- Ties the two upright frame plates of an underwater vehicle together above its pressure hull, and carries the tether's anchor.
- Datum: the aft plate's inner face, on the hull's axis. The fore plate's inner face is at x 375 mm.
- The hull's radius is 80 mm. Anchor and covers sit on a face 100 mm above the axis. Room across: 40 mm.
- Each plate has two 5.5 mm holes, 17 mm apart, 93.65 mm above the axis.
- Anchor: M6 screws at x 169 and 225. Hauling pulls up with 1,000 N at x 199.
- Covers: M4 at x 27, 117, 257 and 347; M3 at x 316.
- A tool socket: two M3 at x 298, 12 mm either side of the middle.
- Always wet with sea water. Its end screws join it to the vehicle's zinc anode. 100 a year.

Hauling bends this beam, and two screws at each end hold it little better than hinges. The fore end then carries 531 N, and at the anchor's front screw, 150 mm away, the moment is 80 N m.

Flat bar of 31.75 × 12.7 mm, less the M6 hole, has a section modulus of 692 mm³. The stress is 115 MPa, under half the yield of 6061-T6. Bar 9.5 mm thick would see about 205 MPa, which leaves too little for a jerk on the tether. At 12.7 mm the beam also clears the hull by 7.3 mm.

The section needs no machining: the bar is sawn to 375 mm, drilled and tapped in a jig, then hard anodised with all threads plugged. A coating there would bind the small screws, and cut the beam off from the anode. The end threads are M5, 13.5 mm deep, in the middle of the thickness. All threads in the top face go right through, so they can be rinsed and don't trap water.

CAD program (CadQuery, mm):

```python
"""Top beam."""

import cadquery as cq

SIDES = (-1, 1)  # starboard, port
PITCH = {2: 0.4, 2.5: 0.45, 3: 0.5, 4: 0.7, 5: 0.8, 6: 1, 10: 1.5}  # ISO 261
TOOL_X = 511
LID_SCREW_X = 529
SPINE_SCREWS = (330, 470, 560)
DECK_SCREWS = (240,)
SOCKET_EARS = (12, 3)
AFT_X, FORE_X = 213, 588  # inner faces of the frame plates
BEAM_W = 31.75
BEAM_T = 12.7
BEAM_PITCH = 17
ANCHOR_X = 404
ANCHOR_SCREWS = (-22, 34)


def tapped(size, depth):
    """A drilled hole along +x, its thread at the major diameter."""
    pitch = PITCH[size]
    r = (size - pitch) / 2
    drilled = depth + 2 * pitch
    return (
        cq.Workplane("XY")
        .polyline([(0, 0), (0, size / 2), (depth, size / 2), (depth, r), (drilled, r), (drilled + 0.6 * r, 0)])
        .close()
        .revolve(360, (0, 0), (1, 0))
    )


# z = 0 is the face toward the hull, 87.3 above its axis; x is 213 at the aft plate's inner face.
beam = cq.Workplane("XY", origin=(AFT_X, 0, 0)).box(FORE_X - AFT_X, BEAM_W, BEAM_T, centered=(False, True, False))

aft_hole = tapped(5, 13.5)
fore_hole = aft_hole.rotate((0, 0, 0), (0, 0, 1), 180)
for side in SIDES:
    beam = beam.cut(aft_hole.translate((AFT_X, side * BEAM_PITCH / 2, BEAM_T / 2)))
    beam = beam.cut(fore_hole.translate((FORE_X, side * BEAM_PITCH / 2, BEAM_T / 2)))

top = cq.Workplane("XY", origin=(0, 0, BEAM_T))
result = (
    beam.copyWorkplane(top)
    .pushPoints([(LID_SCREW_X, 0), *[(TOOL_X, side * SOCKET_EARS[0]) for side in SIDES]])
    .hole(3)
    .copyWorkplane(top)
    .pushPoints([(x, 0) for x in SPINE_SCREWS + DECK_SCREWS])
    .hole(4)
    .copyWorkplane(top)
    .pushPoints([(ANCHOR_X + x, 0) for x in ANCHOR_SCREWS])
    .hole(6)
)
```
